- Closes the underside of a small tracked vehicle's hull and carries its front bumper. Datum: mid-plane, rear axle (y 0), floor (z 0); mm.
- Hull: 44 wide, y −26.5 to 126.5, walls 2, upright corners bevelled 3.5, lower edge at z 27.9. M3 inserts at x ±16, y −20.5 and 120.5.
- At y 0 and 91.5 the hull has notches behind its walls, 24.4 long, 2.2 wide and 2.6 high. Loaded wheels pull the walls outward there.
- Windows in the hull's edge: 23.2 long at y 51 on both sides, up to the servos' undersides at z 31.9; 19.2 wide in front, up to a switch's underside at z 31.65.
- Bumper on the front face: two 2.9 mm tapping screws at x ±7.5, z 23.4, and midway between them a 45° centring cone, 6 across and 1.2 high; pushes back with 16 N.
- A warm circuit board hangs above y 8.
- At least 12 clear of the floor.
- 50 a year, used indoors.

A flat plate would close the hull but offer no front face to screw a bumper to. So this is a tray 9.4 mm deep with 2 mm walls and floor, its underside 18.5 mm above the ground. It is PLA, printed on its floor, with everything else growing upward.

Two tabs a side, 24 mm long and 1.8 mm thick, rise 2.4 mm into the hull. They centre the tray, and their ends hook into the notches, so a wall pulled outward by a wheel is held by the tray. Short tongues fill the hull's windows under the servos and the switch.

Four columns 8.4 mm across take countersunk M3 screws from below, with the heads flush.

Behind the front wall a block makes 8.5 mm of depth for the bumper's screws. A conical recess between them centres the bumper. Five slots, 20 × 1.6 mm, let air in under the board.

The part in CadQuery (millimetres):

```python
"""Base. A tray that closes the hull."""

import cadquery as cq

AXLE_Z = 38
WHEELBASE = 91.5
PINION_Y = WHEELBASE / 2
PUSH_FIT = 0.2
LEAD_IN, SMALL_LEAD_IN = 0.5, 0.3
HULL_HALF = 22
HULL_REAR, HULL_FRONT = -26.5, 126.5
HULL_L, HULL_Y = HULL_FRONT - HULL_REAR, (HULL_FRONT + HULL_REAR) / 2
BASE_Z = 18.5
SEAM_Z = 27.9
HULL_BEVEL = 3.5
BASE_BEVEL = 0.8
WALL = 2
COLUMN_D, COLUMN_X, COLUMN_IN = 8.4, 16, 6
COLUMNS = [(s * COLUMN_X, y) for y in (HULL_REAR + COLUMN_IN, HULL_FRONT - COLUMN_IN) for s in (-1, 1)]
PAD_W = 7.4
PAD_DEPTH = 6.5
TAB_L, TAB_T, TAB_H = 24, 1.8, 2.4
TAB_YS = (0, WHEELBASE)
VENT_W, VENT_L, VENT_PITCH, VENTS, VENT_Y = 1.6, 20, 5, 5, 8
SERVO_L, SERVO_W = 22.8, 12.2
SERVO_OFFSET = (SERVO_L - SERVO_W) / 2
SERVO_Y = PINION_Y + SERVO_OFFSET
BUMPER_SCREW_X, BUMPER_SCREW_Z = 7.5, 23.4
BUMPER_PILOT_R, BUMPER_PILOT_H = 3, 1.2
SWITCH_W, SWITCH_L, SWITCH_Z = 12.7, 19, 38
M3_CLEAR = 3.4
M3_SINK = 6.72  # ISO 10642
PILOT_29 = 2.3
FROM_BELOW = (True, True, False)
SIDES = (-1, 1)


def hull_plan(inset=0):
    """The plan of hull and base, with bevelled corners."""
    return (
        cq.Sketch()
        .rect(2 * (HULL_HALF - inset), HULL_L - 2 * inset)
        .vertices()
        .chamfer(HULL_BEVEL - inset * 0.6)
        .reset()
    )


def pilot(radius, height, origin, direction):
    """A 45 degree cone that centres one piece on another."""
    return cq.Solid.makeCone(radius, radius - height, height, cq.Vector(*origin), cq.Vector(*direction))


floor_z = BASE_Z + WALL
tab_x = HULL_HALF - WALL - PUSH_FIT

base = (
    cq.Workplane("XY", origin=(0, HULL_Y, BASE_Z))
    .placeSketch(hull_plan())
    .extrude(SEAM_Z - BASE_Z)
    .faces("<Z")
    .edges()
    .chamfer(BASE_BEVEL)
)
base = base.cut(cq.Workplane("XY", origin=(0, HULL_Y, floor_z)).placeSketch(hull_plan(WALL)).extrude(SEAM_Z))
base = base.union(
    cq.Workplane("XY", origin=(0, 0, floor_z)).pushPoints(COLUMNS).circle(COLUMN_D / 2).extrude(SEAM_Z - floor_z)
)

# tabs that centre it in the hull and hook into its notches
for side in SIDES:
    tab = [
        (side * (tab_x + x), z)
        for x, z in (
            (-TAB_T, floor_z),
            (1, floor_z),
            (1, SEAM_Z),
            (0, SEAM_Z),
            (0, SEAM_Z + TAB_H - LEAD_IN),
            (-LEAD_IN, SEAM_Z + TAB_H),
            (LEAD_IN - TAB_T, SEAM_Z + TAB_H),
            (-TAB_T, SEAM_Z + TAB_H - LEAD_IN),
        )
    ]
    for y in TAB_YS:
        base = base.union(cq.Workplane("XZ", origin=(0, y, 0)).polyline(tab).close().extrude(TAB_L / 2, both=True))

# tongues that close the windows under the servos and the switch
base = base.union(
    cq.Workplane("XY", origin=(0, SERVO_Y, SEAM_Z))
    .pushPoints([(s * (HULL_HALF - WALL / 2), 0) for s in SIDES])
    .box(WALL, SERVO_L, AXLE_Z - SERVO_W / 2 - PUSH_FIT - SEAM_Z, centered=FROM_BELOW)
)
base = base.union(
    cq.Workplane("XY", origin=(0, HULL_FRONT - WALL / 2, SEAM_Z))
    .box(SWITCH_L - PUSH_FIT, WALL, SWITCH_Z - SWITCH_W / 2 - PUSH_FIT - SEAM_Z, centered=FROM_BELOW)
)

# seat of the bumper
base = base.union(
    cq.Workplane("XY", origin=(0, HULL_FRONT - WALL - PAD_DEPTH, floor_z))
    .box(2 * COLUMN_X - PAD_W, PAD_DEPTH, SEAM_Z - floor_z - PUSH_FIT, centered=(True, False, False))
)
base = (
    base.copyWorkplane(cq.Workplane("ZX", origin=(0, HULL_FRONT, BUMPER_SCREW_Z)))
    .pushPoints([(0, s * BUMPER_SCREW_X) for s in SIDES])
    .cskHole(PILOT_29, PILOT_29 + 2 * SMALL_LEAD_IN, 90, depth=WALL + PAD_DEPTH)
)
base = base.cut(
    pilot(BUMPER_PILOT_R + PUSH_FIT, BUMPER_PILOT_H + PUSH_FIT, (0, HULL_FRONT, BUMPER_SCREW_Z), (0, -1, 0))
)

# screw holes, and vents under the power board
base = (
    base.copyWorkplane(cq.Workplane("YX", origin=(0, 0, BASE_Z)))
    .pushPoints([(y, x) for x, y in COLUMNS])
    .cskHole(M3_CLEAR, M3_SINK, 90, depth=SEAM_Z - BASE_Z)
)
base = base.cut(
    cq.Workplane("XY", origin=(0, VENT_Y, BASE_Z))
    .rarray(VENT_PITCH, VENT_PITCH, 1, VENTS)
    .slot2D(VENT_L, VENT_W)
    .extrude(WALL)
)

result = base
```
